- Holds a cable drum above the roof of a robot's lift carriage.
- Roof plate and drum floor lie 20.24 mm apart, flat and parallel.
- Six M4 screws run from the drum's top down into the roof plate, on a 182 mm circle.
- Inside, the column and its cap pass when the carriage moves, and a cable trough of the carriage stands; they reach 86.7 mm from the centre.
- Outside, the carriage's plastic box has a round opening of 191.
- Load: the drum with its cables, a few kilograms, at up to 0.5 m/s.
- Seen by staff, dark like its surroundings.
- 150 a year.

Between what passes inside and the box outside, only a ring about 9 mm wide is left. I use nearly all of it: bore 174, which clears the trough by 0.3, and 190 outside, which clears the box by 0.5.

At this size a ring cut from plate would waste its whole middle, so it is turned from thick aluminium tube in two chuckings. The two end faces set the drum's height and level: 20.24 apart.

The screws clamp the stack together, so the ring needs no threads, just six plain 4.5 mm holes drilled in a jig. Each keeps 1.75 mm of wall to either side. That is thin, but the wall is only pressed lengthwise, and the load is small. All four rims have a 0.4 mm chamfer. It is anodised black.

CAD program (build123d, mm):

```python
"""Step ring."""

from math import cos, radians, sin
from build123d import *

def ring_of(circle, count, start=0):
    """Points on a bolt circle."""
    return [(circle / 2 * cos(a), circle / 2 * sin(a)) for a in (radians(start + 360 * k / count) for k in range(count))]


CLEARANCE = {2: 2.4, 2.5: 2.9, 3: 3.4, 4: 4.5, 5: 5.5, 6: 6.6, 8: 9}  # ISO 273 medium
LEAD_IN = 0.4  # chamfer on bores, spigots and shaft ends
PLATE = 4.76
BOX_H = 135
STEP_D = 190
STEP_BORE = 174
DRUM_Z = 160
DRUM_HOLES = ring_of((STEP_D + STEP_BORE) / 2, 6, 30)
WAYS = {"+x": Rot(0, 90, 0), "-x": Rot(0, -90, 0), "+y": Rot(-90, 0, 0), "-y": Rot(90, 0, 0), "+z": Rot(0, 0, 0), "-z": Rot(180, 0, 0)}
DOWN = (Align.CENTER, Align.CENTER, Align.MAX)
CENTRE = [(0, 0)]
CUT = Mode.SUBTRACT


def seats(way, level, points=CENTRE):
    """Places on the face that looks this way at this level; points give the other two coordinates."""
    k = "xyz".index(way[1])
    return [Pos(*p[:k], level, *p[k:]) * WAYS[way] for p in points]


def hole(places, d, depth):
    with Locations(*places):
        Cylinder(d / 2, depth, align=DOWN, mode=CUT)


def turned(section, lead_in=LEAD_IN, mode=Mode.ADD):
    """Revolves (diameter, z) corners about z, with a chamfer on each outer corner that has room for one."""
    points = [Vector(d / 2, z) for d, z in section]
    sense = sum(a.cross(b).Z for a, b in zip(points, points[1:] + points[:1]))
    corners = []
    for a, p, b in zip(points[-1:] + points, points, points[1:] + points[:1]):
        square = abs((p - a).dot(b - p)) < 1e-6 and (p - a).cross(b - p).Z * sense > 0
        if lead_in and square and p.X > 0 and min((p - a).length, (b - p).length) > 2.4 * lead_in:
            corners += [p + (a - p).normalized() * lead_in, p + (b - p).normalized() * lead_in]
        else:
            corners.append(p)
    revolve(Face(Wire.make_polygon([(c.X, 0, c.Y) for c in corners])), Axis.Z, mode=mode)


height = DRUM_Z - BOX_H - PLATE

with BuildPart() as part:
    turned([(STEP_BORE, 0), (STEP_D, 0), (STEP_D, height), (STEP_BORE, height)])
    hole(seats("+z", height, DRUM_HOLES), CLEARANCE[4], height)

result = part.part
```
